We need the planet gear for the last reduction, inside the wheel hub. Three of them turn on fixed pins between a central sun and the ring that drives the wheel.

Sun: 18 teeth. Ring: 72 teeth. Both are module 1.5 with a 20° pressure angle, and the pins stand on a radius of 33.75 mm. The needle cage is 16 mm inside, 22 mm outside and 16 mm wide, and its rollers run directly on this part. A hardened washer of 27 mm outside lies under the planet, and the pin's 24 mm head lies over it, with 16.2 mm between them.

At peak torque each mesh carries 3.7 kN. Each tooth is loaded on one flank by the sun and on the other by the ring, and the drive reverses. Oil splash reaches everything. The yearly need is 1200.

Sun and ring leave (72 − 18) / 2 = 27 teeth, which gives 43.5 mm over the tips. The width is 16 mm, the full length of the needle cage, and leaves 0.2 mm between washer and pin head.

The bore is itself the bearing's outer track, 22 mm and ground. A separate outer ring would use up part of the rim; without one, 7.4 mm of steel remains between bore and tooth roots to carry the two 3.7 kN tooth forces.

Track and teeth both need a hard skin over a tough core, the teeth because they bend both ways in each turn. Case-hardened 16MnCr5 gives both in one treatment. The blank is a plain turned ring with 0.5 mm chamfers, so several can be hobbed together on one arbor. Bore and faces are ground after hardening.

The model, in CadQuery:

```python
"""Hub planet."""

from math import acos, cos, degrees, pi, radians, sin, tan
import cadquery as cq

EDGE = 0.5  # lead-in chamfer
ANNULUS_TEETH = 72
SUN_TEETH = 18
BACKLASH = 0.08
PLANET_TEETH = (ANNULUS_TEETH - SUN_TEETH) // 2
PLANET_W = 16
HUB_MODULE = 1.5
HUB_CAGE = (16, 22)


def polar(r, angle):
    return r * cos(radians(angle)), r * sin(radians(angle))


def involute_flank(module, teeth, root, tip, thinning, steps=2):
    """Radius and half angle of a 20 degree tooth, from root to tip."""
    pitch, pressure = module * teeth / 2, radians(20)
    base = pitch * cos(pressure)

    def half_angle(r):
        roll = acos(min(base / r, 1))
        return degrees((pi * module / 2 - thinning) / (2 * pitch) + tan(pressure) - pressure - tan(roll) + roll)

    flank = [(r, half_angle(r)) for r in (base + (tip - base) * k / steps for k in range(steps + 1))]
    return [(root, flank[0][1])] + flank  # radial below the base circle


def gear_outline(module, teeth, root, tip, thinning):
    """Spur teeth with one tooth on +x."""
    flank = involute_flank(module, teeth, root, tip, thinning)
    step = 360 / teeth
    outline = cq.Workplane("XY").moveTo(*polar(root, -flank[0][1]))
    for middle in (step * k for k in range(teeth)):
        left, right = [[polar(r, middle + side * a) for r, a in flank] for side in (-1, 1)]
        outline = (
            outline.lineTo(*left[1])
            .threePointArc(left[2], left[3])
            .threePointArc(polar(tip, middle), right[3])
            .threePointArc(right[2], right[1])
            .lineTo(*right[0])
            .threePointArc(polar(root, middle + step / 2), polar(root, middle + step - flank[0][1]))
        )
    return outline.close()


def tip_r(module, teeth):
    return module * (teeth / 2 + 1)


def root_r(module, teeth):
    return module * (teeth / 2 - 1.25)


module = HUB_MODULE
teeth = PLANET_TEETH

blank = (
    cq.Workplane("XY")
    .circle(tip_r(module, teeth))
    .circle(HUB_CAGE[1] / 2)
    .extrude(PLANET_W)
    .edges("%CIRCLE")
    .chamfer(EDGE)
)
toothed = gear_outline(
    module, teeth, root_r(module, teeth), tip_r(module, teeth) + 0.1, BACKLASH
).extrude(PLANET_W)

result = blank.intersect(toothed)
```
